The robot's cable hose swings wide round the elbow, and its end fitting has to stand well clear of the joint. Please design the piece that holds it there. It stands on a flat boss of the cast aluminium elbow housing, which has an M12 thread 34 mm deep. At its other end, 142 mm from the boss, it carries a 6.35 mm steel plate with a 13.5 mm hole on the same axis. The plate holds the hose fitting about 70 mm to one side, and the hose leaves it 36 mm beyond the plate.

Allow 100 N of pull from the hose in any direction across the axis, reversing with each elbow move. Spatter and fume all round. 300 a year.

A plain tube with one long M12 screw through plate and post does the whole job. The screw clamps everything to the housing, and the post needs no threads or welds of its own.

It is turned from C45 to 25 mm outside, drilled 13.5 mm from both ends, and 142 mm long. The hose pulls 184 mm from the foot, so its 100 N makes about 18 N m there. The section modulus is about 1,400 mm³, so the steel sees 13 MPa. The joint matters more: with 30 kN in the screw, the foot starts to open only at 30 kN × (25² + 13.5²) / (8 × 25) mm ≈ 120 N m. Both ends are faced square and chamfered 0.5 mm. Zinc plating keeps off rust.

The part in build123d (millimetres):

```python
"""Hose post."""

import math
from build123d import *

LEAD = 0.5  # chamfer of the inner and outer edges at both ends
CLEAR = {3: 3.4, 4: 4.5, 5: 5.5, 6: 6.6, 8: 9, 10: 11, 12: 13.5, 16: 17.5, 20: 22}
POST_D = 25
POST_LENGTH = 142
POST_SCREW = 12


def chamfered(profile):
    """The corners of a profile (r, z), where a third number chamfers that corner."""
    out = []
    for before, p, after in zip(profile[-1:] + profile[:-1], profile, profile[1:] + profile[:1]):
        if len(p) == 2:
            out.append(p)
        else:
            out += [tuple(p[i] + (q[i] - p[i]) * p[2] / math.dist(p[:2], q[:2]) for i in (0, 1)) for q in (before, after)]
    return out


def half_section(profile):
    """The sketch of a turned piece, to be revolved about z."""
    return Face(Wire.make_polygon([(r, 0, z) for r, z in chamfered(profile)]))


def machine(*features):
    """Cuts features from the piece that is being built."""
    for feature in features:
        add(feature.solids(), mode=Mode.SUBTRACT)


def turned(profile, *cuts):
    with BuildPart() as piece:
        revolve(half_section(profile), Axis.Z)
        machine(*cuts)
    return piece.part


def bush(bore, outside, z0, z1, lead=LEAD):
    return [(bore / 2, z0, lead), (outside / 2, z0, lead), (outside / 2, z1, lead), (bore / 2, z1, lead)]


HOSE_POST = bush(CLEAR[POST_SCREW], POST_D, 0, POST_LENGTH)

result = turned(HOSE_POST)
```
